A 40 kg wafer robot stands on this piece, which rides on a linear track. Datum: its centre; x across, y along the travel; mm.

- Robot: flat foot, 180 across by 280 along, with a 6 mm pin, 8 long, 88 from its flat back. It is set down, then slid about 9 toward −x until its back meets a wall's face at x −91. Four M8 bolts through that wall then hold it.
- Below: two posts, 18 by 150, at x ±85, with M6 threads at y 0, ±60. The left one has 6 mm dowels at y ±22.
- That wall is 14 thick and 336 long, with M6 threads in its lower edge at y 0, ±70, ±140 and dowels at ±105.
- Two side walls, 14 thick, at y ±161, reach to x 105: M6 threads at x −61, 9, 79; dowels at −26, 44.
- A 400 N shove across the track acts 235 above the seat.
- Yearly number: 150.

The walls and the robot's foot set the outline, 210 by 336 mm. Strength hardly matters: the shove's 94 N m over the full width gives 94,000/(336 × 14²/6) = 9 MPa. The 14 mm thickness comes from the fastenings. A screw head sunk 6.5 leaves 7.5 mm under it, and the blind dowel holes end about 3 mm short of the far side.

The post screws are sunk from above, so the robot's foot lies flat over them. The wall screws come from below.

For the robot's pin there is a blind slot across the track, 12 mm between its end centres. The robot can be lowered clear of the wall and slid back while the pin keeps it in place along the travel. The long wall and the left post each get one reamed hole and one slot. The side walls get slots only, so the long wall sets their place across the track.

It is a flat plate, milled from 6061 with the robot's seat first, and anodised.

The part in CadQuery (millimetres):

```python
"""Mount floor. The robot stands on it, with its pin in the slot, and slides up to the upright. The origin is the centre of its underside."""

import cadquery as cq

CLEARANCE = 6.6
COUNTERBORE = 11
SUNK = 6.5  # depth of the counterbore
LEAD_IN = 0.5
DOWEL_D = 6
DOWEL_HOLE = 8.5
SLOT_W, SLOT_STRETCH = DOWEL_D + 0.02, 2  # a pair's second dowel stands in a slot, which takes 1 of pitch error either way


def row(count, pitch):
    return [(k - (count - 1) / 2) * pitch for k in range(count)]


def grid(us, vs):
    return [(u, v) for u in us for v in vs]


CENTRE = [(0, 0)]
RISER_X = 85
RISER_DOWEL_Y, POST_SCREW_Y = row(2, 44), row(3, 60)
MOUNT_W = 210
MOUNT_T = 14
MOUNT_L = 336
UPRIGHT_X, CHEEK_Y = -(MOUNT_W - MOUNT_T) / 2, (MOUNT_L - MOUNT_T) / 2
CHEEK_X = UPRIGHT_X + MOUNT_T / 2
ROBOT_SLIDE = 12
UPRIGHT_SCREW_Y = row(5, 70)
CHEEK_SCREW_X = (30, 100, 170)
UPRIGHT_DOWEL_Y, CHEEK_DOWEL_X = row(2, 210), (65, 135)


def under_cheeks(places):
    return grid([CHEEK_X + x for x in places], row(2, 2 * CHEEK_Y))


def cut_slots(body, points, stretch, depth, angle=0):
    """Cuts dowel slots, with their lead-in. stretch: from centre to centre of a slot's ends."""
    mouth = SLOT_W + 2 * LEAD_IN
    return (
        body.pushPoints(points)
        .slot2D(stretch + SLOT_W, SLOT_W, angle)
        .cutBlind(-depth)
        .pushPoints(points)
        .slot2D(stretch + mouth, mouth, angle)
        .cutBlind(-LEAD_IN, taper=45)
    )


def reamed_hole(x, y):
    """The room that a blind reamed hole takes, with its lead-in; it ends in the drill's point."""
    r, drill, deep = DOWEL_D / 2, DOWEL_D - 0.15, DOWEL_HOLE + 1
    return (
        cq.Workplane("XZ", origin=(x, y, MOUNT_T))
        .polyline([
            (0, 0),
            (r + LEAD_IN, 0),
            (r, -LEAD_IN),
            (r, -DOWEL_HOLE),
            (drill / 2, -DOWEL_HOLE),
            (drill / 2, -deep),
            (0, -deep - 0.3 * drill),
        ])
        .close()
        .revolve(360, (0, 0, 0), (0, 1, 0))
    )


# floor screws and riser dowel
part = (
    cq.Workplane("XY")
    .box(MOUNT_W, MOUNT_L, MOUNT_T, centered=(True, True, False))
    .faces(">Z")
    .workplane()
    .pushPoints(grid(row(2, 2 * RISER_X), POST_SCREW_Y))
    .cboreHole(CLEARANCE, COUNTERBORE, SUNK)
    .pushPoints([(-RISER_X, RISER_DOWEL_Y[0])])
    .cskHole(DOWEL_D, DOWEL_D + 2 * LEAD_IN, 90)
)
part = cut_slots(part, [(-RISER_X, RISER_DOWEL_Y[1])], SLOT_STRETCH, MOUNT_T, angle=90)

# upright dowels
part = part.cut(reamed_hole(UPRIGHT_X, UPRIGHT_DOWEL_Y[0]))
part = cut_slots(part, [(UPRIGHT_X, UPRIGHT_DOWEL_Y[1])], SLOT_STRETCH, DOWEL_HOLE, angle=90)

# cheek slots and robot slot
part = cut_slots(part, under_cheeks(CHEEK_DOWEL_X), SLOT_STRETCH, DOWEL_HOLE)
part = cut_slots(part, CENTRE, ROBOT_SLIDE, DOWEL_HOLE)

# wall screws, from the underside
result = (
    part.faces("<Z")
    .workplane()
    .pushPoints(grid([UPRIGHT_X], UPRIGHT_SCREW_Y) + under_cheeks(CHEEK_SCREW_X))
    .cboreHole(CLEARANCE, COUNTERBORE, SUNK)
)
```
